On the front of a robot joint, the seam between an aluminium flange and an iron gear ring needs a light cover that turns with them at up to 30 rpm. Positions are in mm behind the flange's front lip.

- The lip is 59 across and stops the cover's front edge.
- Flange and gear ring form one 57 cylinder from 0 to 11.5.
- A groove in it, 56 across, runs from 0.5 to 2.5.
- A fixed rubber seal begins at 11.6, with a raised bead from 61 to 62.2 across; the cover must not touch it.
- It goes on from behind by hand, without tools, before the flange is fitted, and must not rattle or drop off in any attitude.
- It carries no load beyond a finger's touch.
- Traces of grease, 0 to 40 °C.
- 1,500 a year.

The cover has to snap on, and short separate barbs give way more easily than a full ring. They can't be turned, so I mould it in PP, which bends enough for the barbs to snap in, and to strip off the core over their ramps.

It is a 0.9 mm sleeve, 60 mm across at the rear edge with 1° of draft, and ends 0.4 mm short of the seal's bead. Ten ribs centre it. At the front they are 0.3 mm tight on the 57 mm cylinder, so it doesn't rattle, and their rear ends taper away. A grip of 0.1 mm would be gone at 40 °C: PP grows by about 0.15 mm per metre and kelvin and aluminium by 0.023, so the ribs open by 57 × 20 × 0.000127 = 0.14 mm and the cover would sit 0.04 mm loose. With 0.3 mm, 0.16 mm of grip is left at 40 °C. The cylinder spreads the ribs to 57 mm, so 0.4 mm barbs clear the floor of the 0.5 mm deep groove by 0.1 mm.

Each rib has a 0.4 mm barb with a ramp toward the front and a steep face behind. It drops into the groove with 0.15 mm of end play.

Behind every rib a flute 0.3 mm deep runs down the outside. This holds the section there, barb aside, to about 1.2 mm and limits sink marks. The mould parts at the rear edge, where the gate also sits.

The model, in CadQuery:

```python
"""Collar. A thin guard sleeve; ten ribs centre it on the flange, and their barbs snap into its groove.

The brief's 0, at the back of the flange's lip, is z = -11.5 here; +z points to the rear."""

from math import radians, tan
import cadquery as cq

FLANGE_FACE = -12.5
SPLINE_D = 57
FLANGE_LIP = 1
COLLAR_D, COLLAR_WALL, COLLAR_BACK, COLLAR_DRAFT = 60, 0.9, -0.3, 1
COLLAR_FRONT = FLANGE_FACE + FLANGE_LIP
RIBS, RIB_W, RIB_ANGLE, RIB_GRIP, RIB_START, RIB_LEAD, RIB_DRAFT = 10, 3.8, 11, 0.3, -1.5, 3, 0.6  # at 40 °C the grip loses 0.14
FLUTE_DEPTH = 0.3  # keeps the wall even behind each rib
BEAD_Z, BEAD_W, BEAD_H, BEAD_LAND, BEAD_PLAY = -11, 2, 0.4, 0.3, 0.15


def strip(section):
    """A rib's width of that (diameter, z) section, with draft on both flanks."""
    foot = RIB_W / 2
    top = foot + FLANGE_FACE * tan(radians(2 * COLLAR_DRAFT))
    width = (
        cq.Workplane("YZ")
        .polyline([(-foot, FLANGE_FACE), (foot, FLANGE_FACE), (top, 0), (-top, 0)])
        .close()
        .extrude(COLLAR_D)
    )
    return (
        cq.Workplane("YZ")
        .polyline([(-d / 2, z) for d, z in section])
        .close()
        .revolve(180, (0, 0, 0), (0, 1, 0))
        .intersect(width)
    )


taper = 2 * (COLLAR_BACK - COLLAR_FRONT) * tan(radians(COLLAR_DRAFT))
bore, crest, flute = COLLAR_D - 2 * COLLAR_WALL, SPLINE_D - RIB_GRIP, COLLAR_D - 2 * FLUTE_DEPTH
ledge = BEAD_Z + BEAD_W - BEAD_PLAY
ridge = [(crest - 2 * rise + 2 * (z - COLLAR_FRONT) * tan(radians(RIB_DRAFT)), z) for rise, z in
         ((0, RIB_START - RIB_LEAD), (0, ledge), (BEAD_H, ledge), (BEAD_H, ledge - BEAD_LAND), (0, BEAD_Z), (0, COLLAR_FRONT))]
rib = strip([(flute - taper, COLLAR_FRONT), (flute - taper, RIB_START), (bore, RIB_START), *ridge])
hollow = strip([(flute - taper, COLLAR_FRONT), (flute, RIB_START - 1), (COLLAR_D, RIB_START), (COLLAR_D, COLLAR_FRONT)])

result = (
    cq.Workplane("XZ")
    .polyline([
        ((COLLAR_D - taper) / 2, COLLAR_FRONT),
        (COLLAR_D / 2, COLLAR_BACK),
        (bore / 2, COLLAR_BACK),
        ((bore - taper) / 2, COLLAR_FRONT),
    ])
    .close()
    .revolve(360, (0, 0, 0), (0, 1, 0))
)
for k in range(RIBS):
    turn = (0, 0, 0), (0, 0, 1), RIB_ANGLE + k * 360 / RIBS
    result = result.union(rib.rotate(*turn)).cut(hollow.rotate(*turn))
```
